- Carries the controls at the nose of a driverless vehicle, above its front castor.
- Datum: vehicle's centre line (y = 0); x = 0 at the drive axle, nose toward −x.
- Rests on two side frames, 20 wide and centred on y = ±203, with M5 threads at x = −396 and −290.
- Computer, 1.1 kg: two M4 screws at x = −418 and −284, y = −110. Safety controller, 0.3 kg: the same x, y = 10. Their ears are 3 thick and the screws 8 long.
- Circuit board on M3 standoffs: a 100 × 70 pattern centred on x = −351, y = 120.
- A bulkhead stands at x = −428 and the lift's deck begins at −240. Cable bundles up to 16 thick rise between panel and deck.
- Units are changed from above, with no access below. 40 a year.

With no access from below, the panel itself must hold the threads. Sheet of 5 mm gives an M4 screw seven turns and takes the full 5 mm that passes the ear. I choose 5052 aluminium, laser-cut flat and then tapped; there is nothing to bend.

The span between the frames is 386 mm. With 20 N in the middle, a strip 150 × 5 mm sags about 0.2 mm, so it needs no ribs.

The unit screws are 134 mm apart along x. Adding 8 mm at each edge gives a width of 150 mm, from x = −426 to −276. That clears the bulkhead by 2 mm and leaves 36 mm before the lift's deck for the cable bundles. Across the vehicle the panel is 426 mm, flush with the frames' outer faces. Four 5.5 mm holes take the M5 screws.

The model, in build123d:

```python
"""Electrical panel."""

from build123d import *

SIDES = (-1, 1)


def grid_of(dx, dy, centre=(0, 0)):
    return [(centre[0] + a * dx / 2, centre[1] + b * dy / 2) for a in SIDES for b in SIDES]


def both_sides(points):
    return [(x, s * y) for s in SIDES for x, y in points]


PLATE_T = 20
FRAME_Y = 193
FRAME_MID = FRAME_Y + PLATE_T / 2
PANEL_X, PANEL_T, PANEL_SCREWS_X = (-426, -276), 5, (-396, -290)
PANEL_MID = sum(PANEL_X) / 2
COMPUTER, COMPUTER_AT = (120, 140, 54), (PANEL_MID, -110)
SAFETY, SAFETY_AT = (120, 70, 54), (PANEL_MID, 10)
BOARD_AT = (PANEL_MID, 120)
BOARD_SCREWS = grid_of(100, 70)
EAR = 14
METRIC = {3: (0.5, 3.4, 6.5), 4: (0.7, 4.5, 8), 5: (0.8, 5.5, 10), 6: (1, 6.6, 11), 8: (1.25, 9, 15), 10: (1.5, 11, 18), 12: (1.75, 13.5, 20)}


def moved(points, centre):
    return [(x + centre[0], y + centre[1]) for x, y in points]


def through(points, d):
    with Locations(*points):
        Cylinder(d / 2, 400, mode=Mode.SUBTRACT)


def ears(size, centres):
    """Where the two screws of an electrical unit go."""
    return [(x + s * (size[0] + EAR) / 2, y) for x, y in centres for s in SIDES]


def on_frames(xs):
    return both_sides([(x, FRAME_MID) for x in xs])


PANEL_UNIT_SCREWS = [*ears(COMPUTER, [COMPUTER_AT]), *ears(SAFETY, [SAFETY_AT])]

with BuildPart() as panel:
    with BuildSketch():
        with Locations((PANEL_MID, 0)):
            RectangleRounded(PANEL_X[1] - PANEL_X[0], 2 * (FRAME_Y + PLATE_T), 8)
    extrude(amount=PANEL_T)
    through(on_frames(PANEL_SCREWS_X), METRIC[5][1])
    through(PANEL_UNIT_SCREWS, 4)
    through(moved(BOARD_SCREWS, BOARD_AT), 3)

result = panel.part
```
